A sputter head of about 1 kg hangs in high vacuum. This earthed base carries it and leads in water and argon. Datum: centre of its front face; z is forward.

- On the face lies an insulator, 68 mm across, with M3 threads at (±14, ±17) and O-rings round water holes at (±7, 9). A 6 mm liner in each hole reaches to z = -8.
- A live stud in a 9.05 mm sleeve passes through the centre.
- An earth shield, bore 72 and outside 75 mm, reaches back to z = -6, with M3 side holes at z = -3, x = ±36. Argon must enter the gap between insulator and shield.
- From +y come three 6 mm tubes at z = -12: water at x = ±7, argon at x = -21. A 6 mm support plate comes at x = 19. All joints are vacuum-tight and permanent.
- A housing with M3 holes at (12, 0) and (26, 0) sits behind, at z = -17.
- Water: 3.4 bar. 60 a year.

Three tubes and a support plate must join this base for good, with water on one side of the joint and high vacuum on the other. I braze them all in one furnace run. The base is therefore 304L, whose low carbon suits that heat. It is mostly round, so it is turned first, then milled and drilled.

A flat 24 mm from the axis gives tubes and plate a square seat. The tubes enter sockets 6 mm deep and 6.1 mm wide, which leaves 0.05 mm all round for the braze. One of the insulator's screws passes between two sockets with 2.4 mm of metal on each side.

The flat stops 5.5 mm below the front face. Above it the 71.9 mm spigot stays round, so the shield is centred and closed. Behind it the body is 75 mm across, flush with the shield.

Each water hole is widened to 6.2 mm for 8.2 mm, to take its liner. Argon leaves by a groove 5 mm wide and 2 mm deep that runs to the rim.

CAD program (FreeCAD, mm):

```python
"""Head base. Its front face, the brief's datum, lies at z -35 here."""

import FreeCAD as App
import Part
from FreeCAD import Vector


def corners(x, y):
    return [(-x, -y), (x, -y), (x, y), (-x, y)]


PITCH = {2.5: 0.45, 3: 0.5, 4: 0.7, 5: 0.8, 6: 1, 8: 1.25, 10: 1.5, 12: 1.75}
CORE = {2.5: 2.05, 3: 2.5, 4: 3.3, 5: 4.2, 6: 5, 8: 6.8, 10: 8.5, 12: 10.2}  # tapping drills
CLEAR = {2.5: 2.9, 3: 3.4, 4: 4.5, 5: 5.5, 6: 6.6, 8: 9}
TUBE_D = 6
TUBE_BORE = 4
CATHODE_D, CATHODE_H, YOKE_T, INSULATOR_T, HEAD_BASE_T, DARK_SPACE = 68, 18, 5, 12, 17, 2
INSULATOR_Z = -CATHODE_H - YOKE_T - INSULATOR_T
HEAD_BACK = INSULATOR_Z - HEAD_BASE_T
HEAD_FLAT, TUBE_SOCKET, TUBE_LEVEL = 24, 6, HEAD_BACK + 5
WATER_HOLES, GAS_HOLE = [(-7, 9), (7, 9)], (-21, 11)
HEAD_SCREWS = corners(14, 17)
STRAP_BOX_SCREWS = [(12, 0), (26, 0)]
LINER_SEAT = 6.2
LINER_Z = (INSULATOR_Z - 8, -CATHODE_H)


def bore(d, start, end):
    axis = end - start
    return Part.makeCylinder(d / 2, axis.Length, start, axis)


def tapped(size, start, end):
    """A blind thread from start to end, with the core hole two pitches deeper."""
    direction = (end - start).normalize()
    return [bore(size, start, end), bore(CORE[size], end, end + direction * (2 * PITCH[size]))]


def block(x0, x1, y0, y1, z0, z1, r=0):
    box = Part.makeBox(x1 - x0, y1 - y0, z1 - z0, Vector(x0, y0, z0))
    if r:
        upright = [e for e in box.Edges if e.BoundBox.ZLength > (z1 - z0) / 2]
        box = box.makeFillet(r, upright)
    return box


SHIELD_BORE = CATHODE_D + 2 * DARK_SPACE
SHIELD_FOOT = INSULATOR_Z - 6
HEAD_FLAT_TOP = SHIELD_FOOT + 0.5

flange = Part.makeCylinder((SHIELD_BORE + 3) / 2, SHIELD_FOOT - HEAD_BACK, Vector(0, 0, HEAD_BACK))
spigot = Part.makeCylinder((SHIELD_BORE - 0.1) / 2, INSULATOR_Z - HEAD_BACK, Vector(0, 0, HEAD_BACK))
base = flange.fuse(spigot).removeSplitter()

cuts = [bore(9.2, Vector(0, 0, HEAD_BACK), Vector(0, 0, INSULATOR_Z))]
cuts.append(block(-40, 40, HEAD_FLAT, 40, HEAD_BACK, HEAD_FLAT_TOP))
for x, y in WATER_HOLES + [GAS_HOLE]:
    mouth = Vector(x, HEAD_FLAT, TUBE_LEVEL)
    cuts.append(bore(TUBE_D + 0.1, mouth, Vector(x, HEAD_FLAT - TUBE_SOCKET, TUBE_LEVEL)))
    cuts.append(bore(TUBE_BORE + 0.2, mouth, Vector(x, y - 2.5, TUBE_LEVEL)))
    cuts.append(bore(TUBE_BORE, Vector(x, y, INSULATOR_Z), Vector(x, y, TUBE_LEVEL)))
for x, y in WATER_HOLES:
    cuts.append(bore(LINER_SEAT, Vector(x, y, INSULATOR_Z), Vector(x, y, LINER_Z[0] - 0.2)))
cuts.append(block(-42, GAS_HOLE[0] + 2.5, GAS_HOLE[1] - 2.5, GAS_HOLE[1] + 2.5, INSULATOR_Z - 2, INSULATOR_Z, 2))  # argon into the shield
for x, y in HEAD_SCREWS:
    cuts.append(bore(CLEAR[3], Vector(x, y, HEAD_BACK), Vector(x, y, INSULATOR_Z)))
for x, y in STRAP_BOX_SCREWS:
    cuts += tapped(3, Vector(x, y, HEAD_BACK), Vector(x, y, HEAD_BACK + 7))
for side in (-1, 1):
    cuts += tapped(3, Vector(side * SHIELD_BORE / 2, 0, SHIELD_FOOT + 3),
                   Vector(side * (SHIELD_BORE / 2 - 6), 0, SHIELD_FOOT + 3))

for tool in cuts:
    base = base.cut(tool)

result = base.removeSplitter()
Part.show(result)
```
